Thirteen cased electronic units, about 7.5 kg together, and one circuit board have to be mounted as a set inside a field robot's cabinet, 697 × 627 mm inside. The set stands on four rubber buffers with M6 threads, which damp the shaking of the tracks. From the middle between them, the buffers lie 271 mm ahead and behind and 226 mm to each side. The units have feet for M4 screws and the board has M3 standoffs, all fitted from above. A cable bridge takes M4 screws 275 mm ahead and 126 mm to each side. Motor leads rise through 40 mm grommets 70 mm behind and 105 mm to each side. A battery's sockets stand in an opening of 60 × 88 mm in the cabinet's floor, 219 mm ahead and 112 mm to the left, and their plugs must reach them through the set without being chafed. Five a year.

With the set on buffers, nobody can reach nuts underneath, so the plate itself has to hold the threads. At 4 mm thick, an M4 screw gets more than five turns. The same thickness keeps 7.5 kg of units steady between four supports.

Aluminium 5052 keeps it to about 2.8 kg and spreads the heat of the units. It is laser-cut, then tapped M4 and M3.

The plate measures 570 × 480 mm. That leaves 14 mm from each buffer's centre to the edges, and room for hands and cables along the cabinet's walls. The motor leads pass through 56 mm holes, 8 mm larger all round than the grommet holes below, so the plate can move on its buffers without chafing them. The battery's opening is cut to 60 × 102 mm, so the plugs go in from above. The 60 × 88 mm of the floor's opening would be too tight here: the main plug is 58 mm wide and sits 14 mm to the right of the opening's centre, which would leave 1 mm to the edge, and it stays still with the battery while the plate moves, so the edge would chafe it. The extra 14 mm, shared about the same centre, leave the plug 8 mm, as much as the holes for the motor leads allow.

The model, in CadQuery:

```python
"""Rear plate."""

import cadquery as cq

SIDES = (-1, 1)  # right, left
CLEAR = {3: 3.4, 4: 4.5, 5: 5.5, 6: 6.6, 8: 9, 10: 11, 12: 13.5, 16: 17.5}
PLUG_WAY, PLUG_WAY_AT, PLUG_WAY_R = (60, 88), (44, 112), 10  # the battery's sockets stand in this opening of the cabinet's floor
PLATE_WAY = (PLUG_WAY[0], PLUG_WAY[1] + 14)  # the plate moves on its buffers: its edge stays 8 clear of the main plug
GEAR_Y = 105
FLOOR_HOLES = [(-245, -GEAR_Y), (-245, GEAR_Y)]
CABLE_WAY = 56
REAR_PLATE = (570, 480, -175)
CARRIER_T = 4
BUFFER_IN = 14
BOARD_HOLE_IN = 5
FUSE_BOARD = (150, 60, -30, -42)
TIE_RAIL_X = 100
TIE_RAIL_SPAN = 220
TIE_RAIL_FOOT = 24
UNITS = {
    "Motor controller": ((150, 95, 45), {"dc": (20, 0, "ferrule", 2, 14), "uvw": (60, 0, "ferrule", 3, 14), "fb": (-15, 0, "Micro-Fit 2x6", 6, 3),
                                         "in": (-55, -22, "Micro-Fit 2x2", 2, 3), "out": (-55, 22, "Micro-Fit 2x2", 2, 3)}, [(-370, -80), (-370, 80), (360, 115)]),
    "Fuse block": ((120, 50, 40), {"in": (45, 0, "ferrule", 2, 22), "a": (15, 0, "ferrule", 2, 22), "b": (-15, 0, "ferrule", 2, 22), "c": (-45, 0, "ferrule", 2, 22)}, [(25, 35), (-165, 35)]),
    "Contactor": ((60, 55, 70), {"in": (18, 10, "ferrule", 1, 14), "out": (-18, 10, "ferrule", 1, 14), "coil": (0, -17, "Micro-Fit 2x2", 2, 3), "taps": (0, 20, "Micro-Fit 2x1", 1, 3)}, [(-35, 175), (-150, 175)]),
    "Precharge resistor": ((50, 28, 16), {"taps": (0, 0, "ferrule", 2, 8)}, [(-95, 222)]),
    "Charger": ((170, 85, 60), {"ac": (-60, 0, "C13", 3, 7), "dc": (60, 0, "ferrule", 2, 12), "pe": (-15, 25, "ferrule", 1, 8)}, [(-322, 185)]),
    "Computer": ((180, 140, 65), {"power": (70, 50, "Micro-Fit 2x2", 2, 3), "can": (70, 15, "Micro-Fit 2x2", 2, 3), "imu": (-70, 50, "USB-A", 1, 12), "lan": (-70, 15, "RJ45", 1, 12), "gnss": (-35, 35, "USB-A", 1, 12),
                                  "scanner": (-60, -45, "M12 8", 1, 12), "tof": (-20, -45, "M12 8", 1, 12), "depth": (20, -45, "USB-A", 1, 12), "track": (60, -45, "USB-A", 1, 12)}, [(-25, -155)]),
    "Satellite receiver": ((100, 75, 35), {"a": (-35, -20, "SMA", 1, 6), "b": (-5, -20, "SMA", 1, 6), "usb": (30, 15, "USB-C", 1, 9)}, [(-360, -185)]),
    "Router": ((100, 75, 35), {"aerial": (-35, -20, "SMA", 1, 6), "lan": (0, 15, "RJ45", 1, 12), "power": (32, 15, "Micro-Fit 2x1", 1, 3)}, [(-215, -185)]),
    "Handset receiver": ((70, 50, 30), {"aerial": (-20, 0, "SMA", 1, 6), "io": (15, 0, "Micro-Fit 2x3", 3, 3)}, [(-160, -42)]),
    "Inertial sensor": ((58, 42, 24), {"usb": (10, 0, "USB-C", 1, 9)}, [(-300, 0)]),
    "Converter": ((140, 65, 45), {"in": (-50, 0, "ferrule", 2, 12), "a": (15, 0, "ferrule", 2, 12), "b": (50, 0, "ferrule", 2, 12)}, [(360, 22)]),
    "Safety relay": ((135, 45, 70), {"loop": (-54, 0, "pluggable 5.08 4", 4, 5.08), "out": (-27, 0, "pluggable 5.08 8", 8, 5.08), "power": (0, 0, "pluggable 5.08 6", 6, 5.08),
                                     "reset": (27, 0, "pluggable 5.08 2", 2, 5.08), "edge": (54, 0, "pluggable 3.81 2", 2, 3.81)}, [(360, -44)]),
}
EAR = 14


def grid(dx, dy):
    return [(a * dx / 2, b * dy / 2) for a in SIDES for b in SIDES]


def span(size, middle=0):
    return middle - size / 2, middle + size / 2


def buffer_spots(plate):
    return [(plate[2] + x, y) for x, y in grid(plate[0] - 2 * BUFFER_IN, plate[1] - 2 * BUFFER_IN)]


def board_spots(board):
    return [(board[2] + x, board[3] + y) for x, y in grid(board[0] - 2 * BOARD_HOLE_IN, board[1] - 2 * BOARD_HOLE_IN)]


def ear_spots(name):
    (length, width, _), _, _ = UNITS[name]
    return grid(length + EAR, width - 24) if length > 145 else [(x, 0) for x in span(length + EAR)]


UNIT_SCREWS = [(x + u, y + v) for name in UNITS for x, y in UNITS[name][2] for u, v in ear_spots(name)] + [(TIE_RAIL_X, y) for y in span(TIE_RAIL_SPAN + TIE_RAIL_FOOT + 8)]


def within(points, length, middle):
    """Those of the points that lie over a cabinet or plate, from its middle."""
    return [(x - middle, y) for x, y in points if abs(x - middle) < length / 2]


plate = REAR_PLATE
board = FUSE_BOARD

length, width, middle = plate
plug_way = (
    cq.Workplane("XY")
    .pushPoints(within([PLUG_WAY_AT], length, middle))
    .rect(*PLATE_WAY)
    .extrude(-CARRIER_T)
    .edges("|Z")
    .fillet(PLUG_WAY_R)
)
piece = (
    cq.Workplane("XY")
    .rect(length, width)
    .extrude(-CARRIER_T)
    .edges("|Z")
    .fillet(8)
    .pushPoints(within(buffer_spots(plate), length, middle))
    .hole(CLEAR[6])
    .pushPoints(within(UNIT_SCREWS, length, middle))
    .hole(4)
    .pushPoints(within(board_spots(board), length, middle))
    .hole(3)
    .pushPoints(within(FLOOR_HOLES, length, middle))
    .hole(CABLE_WAY)
    .cut(plug_way)
)

result = piece
```
